This part holds a quadcopter's arm tube between two hub plates. Distances run outward from the aircraft's centre, then sideways from the tube axis.

- Tube: 15.875 mm outside, inner end at 61 mm, with a vertical 3.1 mm hole at 74 mm. An M3 screw from the upper plate must locate it there.
- Plates: inner faces 12 mm above and below the tube axis.
- Two metal sleeves, 4 mm in diameter and 23.6 mm long, stand at 67 and 81 mm, 13 mm to one side. Screws through them pull the plates together.
- An M3 shell screw passes at 80.5 mm, 13.5 mm to the other side, under a 16 mm shell boss.
- Two of the four arms have the sides swapped.
- The hub wall ends at 60 mm.
- Lift: up to 15.8 N at 275 mm.
- Outdoor use; 600 a year.

The tube must be gripped without play, yet the plates should finally bear on metal. I make the collar 24 mm high and slit it by 1.5 mm on the sleeves' side. The screws squeeze it by 0.4 mm before the plates meet the 23.6 mm sleeves.

The bore is 15.785 mm, 0.09 mm under the tube, so the collar springs on. The squeeze closes the bore by 0.4 mm / π = 0.13 mm at most, so a bore up to about 0.2 mm oversize is still gripped. Sintering can miss by 0.3 mm, which would leave play: gauge each collar before it is fitted, and scrap any that a 15.9 mm plug enters freely. The collar grips the tube over about 25 mm, with a ring wall of about 3 mm to carry the 3 N m from the arm. A small cone at the outer end leads the tube in.

PA12 sintering makes clamp, locating column and shell post in one piece without a tool. The post is a 7 mm stem inside a 1 mm wall, joined by a thin web, which saves mass. Top and bottom are alike, with an insert seat at both ends of the locating column, so one part turned over serves both hands.

The model, in CadQuery:

```python
"""Root collar. Slit along one side, with the post on the other; turned over for the arms of the other hand.
x runs outward along the tube's axis from the collar's inner end, 60.3 mm from the aircraft's centre; the sleeves stand toward -y."""

import cadquery as cq

WALL = 1                                    # sintered nylon
CLEAR = {1.6: 1.9, 2: 2.4, 2.2: 2.6, 2.5: 2.9, 3: 3.4}
TUBE_D = 15.875
TUBE_IN = 61
TUBE_PIN = 13
COLLAR_IN, COLLAR_L, COLLAR_D, COLLAR_SLIT = 60.3, 26.5, 22, 1.5
PINCH_R, PINCH_T, PINCH_D = (67, 81), 13, 7
LIMITER_D = 4
COLLAR_BORE = TUBE_D - 0.09                                 # the slit collar springs onto the tube
POST_R, POST_T, POST_D, STEM_D = 80.5, 13.5, 16, 7
HUB_H = 12

pinches, post = [(r - COLLAR_IN, -PINCH_T) for r in PINCH_R], (POST_R - COLLAR_IN, POST_T)
locator = (TUBE_IN + TUBE_PIN - COLLAR_IN, 0)

collar = (
    cq.Workplane("XY", origin=(*post, 0))
    .circle(POST_D / 2).circle(POST_D / 2 - WALL).extrude(HUB_H, both=True)
    .union(cq.Workplane("XY", origin=(*post, 0)).circle(POST_D / 2).extrude(0.8, both=True))
    .union(cq.Workplane("XY", origin=(*post, 0)).circle(STEM_D / 2).extrude(HUB_H, both=True))
    .union(cq.Workplane("YZ").circle(COLLAR_D / 2).extrude(COLLAR_L))
    .union(cq.Workplane("XY").pushPoints([*pinches, locator]).circle(PINCH_D / 2).extrude(HUB_H, both=True))
    .union(
        cq.Workplane("XY", origin=(sum(x for x, _ in pinches) / 2, -PINCH_T + 1, 0))
        .box(PINCH_R[1] - PINCH_R[0], 5, 6)
    )
)

bore = (
    cq.Workplane("XY")
    .polyline([
        (0, 0),
        (0, COLLAR_BORE / 2),
        (COLLAR_L - 0.5, COLLAR_BORE / 2),
        (COLLAR_L + 0.5, COLLAR_BORE / 2 + 1),
        (COLLAR_L + 0.5, COLLAR_BORE / 2),
        (2 * COLLAR_L, COLLAR_BORE / 2),
        (2 * COLLAR_L, 0),
    ])
    .close()
    .revolve(360, (0, 0), (1, 0))
)
slit = (
    cq.Workplane("XY", origin=(0, -2 * PINCH_T, 0))
    .box(COLLAR_L + 1, 2 * PINCH_T, COLLAR_SLIT, centered=(False, False, True))
)

collar = (
    collar.cut(bore)
    .cut(slit)
    .cut(cq.Workplane("XY").pushPoints(pinches).circle(LIMITER_D / 2 + 0.1).extrude(HUB_H, both=True))
    .cut(cq.Workplane("XY").pushPoints([post, locator]).circle(CLEAR[3] / 2).extrude(HUB_H, both=True))
)
for s in (1, -1):
    # for the locating screw's insert
    collar = collar.cut(cq.Workplane("XY", origin=(*locator, s * HUB_H)).circle(2).extrude(3.3, both=True))

result = collar
```
